Datum: mounting face; z rearward, y up, x left seen from the shaft end.
- Holds a servo motor's stator and front bearing; leads 26 W to the machine.
- Machine: 40 mm square face, register 30 h7 x 3, two M4 bolts at 45° and 225° on a 46 mm circle, heads behind the face.
- 8 mm shaft. Bearing 19 x 6 at z 1 to 7 slides, carries 87 N; spring and spacer reach z -0.9.
- Steel stator 36.06 ±0.012, z 11.3 to 49.1, 0.95 N m, 107 °C. Coil ends: 35 mm across to z 6.6, 35.9 to z 55.4.
- Rear bracket: 38 mm square at z 63, 36 mm spigot, M3 screws at x, y ±15.8.
- On top (y 19): plug 10.4 x 3 enters at x -1.8, z 57.2; M3 x 6 earth screw with 1.2 mm of lug and washer at x 6.7, z 58.9; M2 cover screws at x ±8.7, z 52; a 9.2 mm square lead flange, centred at y 25.5, must stop at z 45.1.
- 50,000 a year.

Heat and volume both point to one die casting in A380, with no joint between body and flange. Both ends are turned.

The body is 38 mm square, so the 36 K6 bore leaves 1 mm of wall at mid-side. Shrunk on hot, it grips the stator by 0.045 to 0.085 mm; heating to 107 °C takes 0.031 mm of that. An undercut lets the stack's sharp edge sit on its shoulder. The bearing seat is 19.01 mm, so the outer ring can slide.

Behind the 6 mm flange two opposite corners are cut away for the M4 heads. They end at z 53, which leaves lugs for the bracket's M3 threads, 6.3 mm deep.

The top wall is too thin for an earth thread, so a 3 mm boss brings it to 4.8 mm. The window of 11.4 x 4 leaves 0.5 mm round the plug. Two posts, 3.5 mm high, stop the lead's flange from being pushed in.

CAD program (CadQuery, mm):

```python
"""Frame."""

import math
import cadquery as cq

FLANGE, FLANGE_T, FLANGE_R = 40, 6, 3.7
PILOT_D, PILOT_H = 30, 3  # 30 h7 register of the 40 mm servo flange
BOLT_CIRCLE, BOLT_HOLE = 46, 4.3  # two M4 bolts of the 40 mm servo flange
BODY, BODY_R, FRAME_L = 38, 3.5, 63
RELIEF_AT, RELIEF_R, LUG_Z, LUG_DRAFT = 12, 5, 53, 2  # bolt reliefs in two opposite corners
BAND_W, BAND_DEEP = 1.8, 0.25
GROOVE_AT, GROOVE_W, GROOVE_DEEP, GROOVE_FROM, GROOVE_TO = 10, 2.2, 0.7, 9, 60
SHAFT_HOLE, COIL_ROOM_D, STATOR_D = 9, 35.2, 36
UNDERCUT = (0.15, 1)  # lets the stack's sharp edge seat on its shoulder
FRONT_HUB_D, FRONT_HUB_Z, FRONT_WALL = 23, 6.3, 3.5
WINDOW, WINDOW_R, WINDOW_X = (11.4, 4), 1.6, -1.8  # way for the phase plug
EARTH_X, EARTH_Z, EARTH_BOSS_D, EARTH_BOSS_H = 6.7, 58.9, 5.4, 3  # the boss gives the M3 earth screw 4.8 of thread
STOP_X, STOP, STOP_H = 3.8, (2.2, 2.8), 3.5  # two posts stand behind the power lead's ferrule, low enough for it to ride over on the plugged cores
TIE_AT = 15.8  # four M3 bracket screws
TIE_THREAD = 6.3
TAP_ROOM = 1  # drilled beyond a blind thread
LEAD_IN = 0.3  # chamfer of bores and spigots
EDGE_BREAK = 0.3  # round the mounting face
FRONT_BEARING_Z = 1
FRONT_SEAT_D = 19.01  # the outer ring slides
WAVE_HIGH = 1
SPACER_T = 0.9
SEAT_FLOOR_Z = FRONT_BEARING_Z - WAVE_HIGH - SPACER_T
STACK_Z = 11.3
SHEETS = 108
SHEET_T = 0.35
INSULATOR_H = 4.4
RING_BOARD_T = 1
PHASE_SOCKET = (12, 4.8, 4.2)
PHASE_SOCKET_LIFT = 0.6
STACK_L = SHEETS * SHEET_T
STACK_END = STACK_Z + STACK_L
RING_BOARD_Z = STACK_END + INSULATOR_H
PHASE_SOCKET_Z = RING_BOARD_Z + RING_BOARD_T + PHASE_SOCKET_LIFT
WINDOW_Z = PHASE_SOCKET_Z + PHASE_SOCKET[2] / 2
HOOD_Z = 41
NOTCH_Z = 52
HOOD_SCREW_X = 8.7
OUTLET_WALL = 2.5
FERRULE_FLANGE_T = 0.5
FERRULE_AT = 1  # from the cover's wall to the lead's flange
OUTLET_Z = HOOD_Z + OUTLET_WALL + 0.1
FERRULE_BACK = FERRULE_AT + FERRULE_FLANGE_T
CORNERS = [(1, 1), (-1, 1), (-1, -1), (1, -1)]
TOP = cq.Plane(origin=(0, BODY / 2, 0), xDir=(-1, 0, 0), normal=(0, 1, 0))  # the frame's top face; its y is the motor's z


def tan(degrees):
    return math.tan(math.radians(degrees))


def polar(radius, degrees):
    return radius * math.cos(math.radians(degrees)), radius * math.sin(math.radians(degrees))


BOLT_HOLES = [polar(BOLT_CIRCLE / 2, a) for a in (45, 225)]
TIE_HOLES = [(sx * TIE_AT, sy * TIE_AT) for sx, sy in CORNERS]
TOP_HOLES = [(HOOD_SCREW_X, NOTCH_Z), (-HOOD_SCREW_X, NOTCH_Z)]  # on TOP
EARTH_HOLE, WINDOW_AT = (-EARTH_X, EARTH_Z), (-WINDOW_X, WINDOW_Z)  # on TOP


def turned(points):
    """A polygon of radius and height, revolved round the motor's axis."""
    return cq.Workplane("XZ").polyline(points).close().revolve(360, (0, 0, 0), (0, 1, 0))


def frame_bore():
    """Radius and z of the frame's inside, from the pilot's face to the rear."""
    seat, hub, room, bore = FRONT_SEAT_D / 2, FRONT_HUB_D / 2, COIL_ROOM_D / 2, STATOR_D / 2
    deep, long = UNDERCUT
    return [(SHAFT_HOLE / 2, -PILOT_H), (SHAFT_HOLE / 2, SEAT_FLOOR_Z - 0.3), (seat - 1.5, SEAT_FLOOR_Z - 0.3), (seat - 1.2, SEAT_FLOOR_Z),
            (seat, SEAT_FLOOR_Z), (seat, FRONT_HUB_Z - LEAD_IN), (seat + LEAD_IN, FRONT_HUB_Z), (hub, FRONT_HUB_Z),
            (hub + 0.2, FRONT_WALL + 0.8), (hub + 1, FRONT_WALL), (room - 2.3, FRONT_WALL), (room - 1.5, FRONT_WALL + 0.8), (room - 1.3, FRONT_HUB_Z),
            (room, FRONT_HUB_Z), (room, STACK_Z), (bore + deep, STACK_Z), (bore + deep, STACK_Z + long / 2), (bore, STACK_Z + long),
            (bore, FRAME_L - 2 * LEAD_IN), (bore + LEAD_IN, FRAME_L)]


def relief_block(at, height):
    """A round-cornered block on the flange, with its inner corner at (at, at)."""
    return (
        cq.Workplane("XY", origin=(at, at, FLANGE_T))
        .rect(3 * RELIEF_R, 3 * RELIEF_R, centered=False)
        .extrude(height)
        .edges("|Z")
        .fillet(RELIEF_R)
    )


def frame_skin():
    """The frame's outside: flange, body, bolt reliefs, side grooves, and what stands under the power cover."""
    skin = cq.Workplane("XY").rect(FLANGE, FLANGE).extrude(FLANGE_T).edges("|Z").fillet(FLANGE_R)
    body = (
        cq.Workplane("XY", origin=(0, 0, FLANGE_T))
        .rect(BODY, BODY)
        .extrude(FRAME_L - FLANGE_T)
        .edges("|Z")
        .fillet(BODY_R)
    )
    skin = skin.union(body)

    lug_face = cq.Plane(origin=(TIE_AT, TIE_AT, LUG_Z), xDir=(1, -1, 0), normal=(tan(LUG_DRAFT), tan(LUG_DRAFT), -1))
    below_lug = cq.Workplane(lug_face).rect(2 * FRAME_L, 2 * FRAME_L).extrude(FRAME_L)
    relief = relief_block(RELIEF_AT, FRAME_L).intersect(below_lug)
    relief = relief.union(relief_block(RELIEF_AT - BAND_DEEP, BAND_W))  # the seat of the bolt's washer is a little wider
    skin = skin.cut(relief).cut(relief.rotate((0, 0, 0), (0, 0, 1), 180))

    for side in (1, -1):
        face = cq.Plane(origin=(side * BODY / 2, 0, (GROOVE_FROM + GROOVE_TO) / 2), xDir=(0, 0, 1), normal=(-side, 0, 0))
        for y in (GROOVE_AT, -GROOVE_AT):
            groove = (
                cq.Workplane(face)
                .pushPoints([(0, y)])
                .rect(GROOVE_TO - GROOVE_FROM, GROOVE_W)
                .extrude(GROOVE_DEEP, taper=15)
            )
            skin = skin.cut(groove)

    boss = cq.Workplane(TOP).pushPoints([EARTH_HOLE]).circle(EARTH_BOSS_D / 2).extrude(EARTH_BOSS_H, taper=2)
    skin = skin.union(boss)

    stop = cq.Sketch().rect(*STOP).vertices().fillet(0.5)
    for s in (1, -1):
        foot = cq.Plane(
            origin=(s * STOP_X, BODY / 2, OUTLET_Z + FERRULE_BACK + STOP[1] / 2), xDir=(-1, 0, 0), normal=(0, 1, 0)
        )
        skin = skin.union(cq.Workplane(foot).placeSketch(stop).extrude(STOP_H, taper=1.5))
    return skin


frame = frame_skin().faces("<Z").edges().chamfer(EDGE_BREAK)
frame = frame.union(
    turned([(0, 0), (0, -PILOT_H), (PILOT_D / 2 - LEAD_IN, -PILOT_H), (PILOT_D / 2, LEAD_IN - PILOT_H), (PILOT_D / 2, 0)])
)
frame = frame.cut(turned([(0, -PILOT_H), *frame_bore(), (0, FRAME_L)]))
frame = frame.cut(cq.Workplane("XY").pushPoints(BOLT_HOLES).circle(BOLT_HOLE / 2).extrude(FLANGE_T))

rear = cq.Workplane("XY", origin=(0, 0, FRAME_L)).pushPoints(TIE_HOLES)
frame = frame.cut(rear.circle(3 / 2).extrude(-TIE_THREAD))  # M3
frame = frame.cut(rear.circle(2.5 / 2).extrude(-(TIE_THREAD + TAP_ROOM)))

frame = frame.cut(cq.Workplane(TOP).pushPoints(TOP_HOLES).circle(2 / 2).extrude(-5))  # M2
frame = frame.cut(
    cq.Workplane(TOP).pushPoints([WINDOW_AT]).rect(*WINDOW).extrude(-5).edges("|Y").fillet(WINDOW_R)
)
frame = frame.cut(cq.Workplane(TOP).pushPoints([EARTH_HOLE]).circle(3 / 2).extrude(5, both=True))  # M3

result = frame
```
